- Holds the seat of a leg press above its drive housing.
- Datum: midway between two steel posts, at the height of their front bolt hole; x forward, z up.
- Posts: inner faces 535 apart, welded, so the distance varies a little. M10 threads in each at (0, 0) and (-32, -4).
- Two rubber buffers, 40 mm across, 30 mm high and of 70 Shore A, stand at x = 206, y = ±190, tops at z = 44.
- Seat shell: 230 long, 600 wide. The middle of its underside is at x = 127, z = 38, and it rises 7° to the front. M6 screws lie 70 behind and 40 ahead of that middle, at y = ±215.
- Should not show beyond the shell's front edge.
- Load: 1,500 N on the cushion.
- Yearly need: 40.

The load sits 143 mm ahead of the bolts' middle and the buffers 222 mm, so the buffers would take about 64% of it if the bolts were a hinge. But two bolts clamp each ear and the rubber gives, so the buffers take less: some 430 N, or 29%, in the estimate below. They are needed. Hung from the posts alone, 1,500 N would put about 350 MPa into the two necks behind the seat, each some 65 mm wide; that is the yield of S355. With the buffers the stress is estimated at 180 MPa, still to be tested, and softer rubber would raise it.

One sheet of 4.76 mm S355 is cut by laser and bent down at both sides, with an inner radius of 7 mm. The ears lie against the posts. Over them the part is 533 mm wide, which leaves 1 mm a side for shims that take up the welded posts' scatter. The ears are drilled after bending, so the bend's error does not move the holes.

The front edge stays 14 mm behind the shell's. Two windows of 130 mm lighten the middle, where neither screws nor buffers bear.

CAD program (CadQuery, mm):

```python
"""Seat carrier.

The origin is the middle of the seat shell's underside, at x = 127, z = 38 from the brief's datum.
x runs along the shell, so the part is drawn without its 7 degree rise.
SEAT_BOLTS and SEAT_AT are (x, z) in the whole machine, where the brief's datum is (-34, 530).
"""

import math
import cadquery as cq

PLATE_5 = 4.76
CLEAR = {3: 3.4, 4: 4.5, 5: 5.5, 6: 6.6, 8: 9.0, 10: 11.0, 12: 13.5}
POST_IN = 267.5
SEAT_BOLTS = [(-66, 526), (-34, 530)]
SEAT_AT = (93, 568)
SEAT_RISE = 7
SEAT_L = 230
SEAT_SCREWS = [(x, y) for x in (-70, 40) for y in (-215, 215)]
SEAT_SHIM = 1  # chosen to suit the welded posts
CARRIER_HALF = POST_IN - SEAT_SHIM
CARRIER_BEND = 7
CARRIER_DEPTH = 38
SIDES = (1, -1)  # left, right


def turned(x, z, degrees):
    """The point (x, z) turned anticlockwise about the origin."""
    c, s = math.cos(math.radians(degrees)), math.sin(math.radians(degrees))
    return x * c - z * s, x * s + z * c


def channel(half, top, radius):
    """A solid bar from rear to front, its two upper edges rounded."""
    return (
        cq.Workplane("YZ", origin=(rear, 0, 0))
        .moveTo(0, (top - CARRIER_DEPTH) / 2)
        .rect(2 * half, top + CARRIER_DEPTH)
        .extrude(front - rear)
        .edges("|X and >Z")
        .fillet(radius)
    )


bolts = [turned(x - SEAT_AT[0], z - SEAT_AT[1], -SEAT_RISE) for x, z in SEAT_BOLTS]
rear, ear = bolts[0][0] - 13, bolts[1][0] + 15
front = SEAT_L / 2 - 14

# the bent sheet
sheet = channel(CARRIER_HALF, 0, CARRIER_BEND + PLATE_5).cut(
    channel(CARRIER_HALF - PLATE_5, -PLATE_5, CARRIER_BEND)
)

# its outline from above
plan = (
    cq.Workplane("XY")
    .polyline([
        (rear, -POST_IN), (ear, -POST_IN), (ear, -240), (front, -240),
        (front, 240), (ear, 240), (ear, POST_IN), (rear, POST_IN),
        (rear, 200), (-100, 170), (-100, -170), (rear, -200),
    ])
    .close()
    .extrude(-40)
)
plan = plan.edges("|Z and >X").fillet(15)
plan = plan.edges("|Z").edges(cq.selectors.BoxSelector((-101, -171, -41), (-99, 171, 1))).fillet(20)
plan = plan.edges("|Z").edges(cq.selectors.BoxSelector((rear - 1, -241, -41), (ear + 1, 241, 1))).fillet(8)

windows = (
    cq.Workplane("XY")
    .pushPoints([(0, s * 85) for s in SIDES])
    .rect(130, 130)
    .extrude(-40)
    .edges("|Z")
    .fillet(20)
)
screw_holes = cq.Workplane("XY").pushPoints(SEAT_SCREWS).circle(CLEAR[6] / 2).extrude(-40)
bolt_holes = cq.Workplane("XZ").pushPoints(bolts).circle(CLEAR[10] / 2).extrude(POST_IN, both=True)

carrier = sheet.intersect(plan).cut(windows).cut(screw_holes).cut(bolt_holes)

result = carrier
```
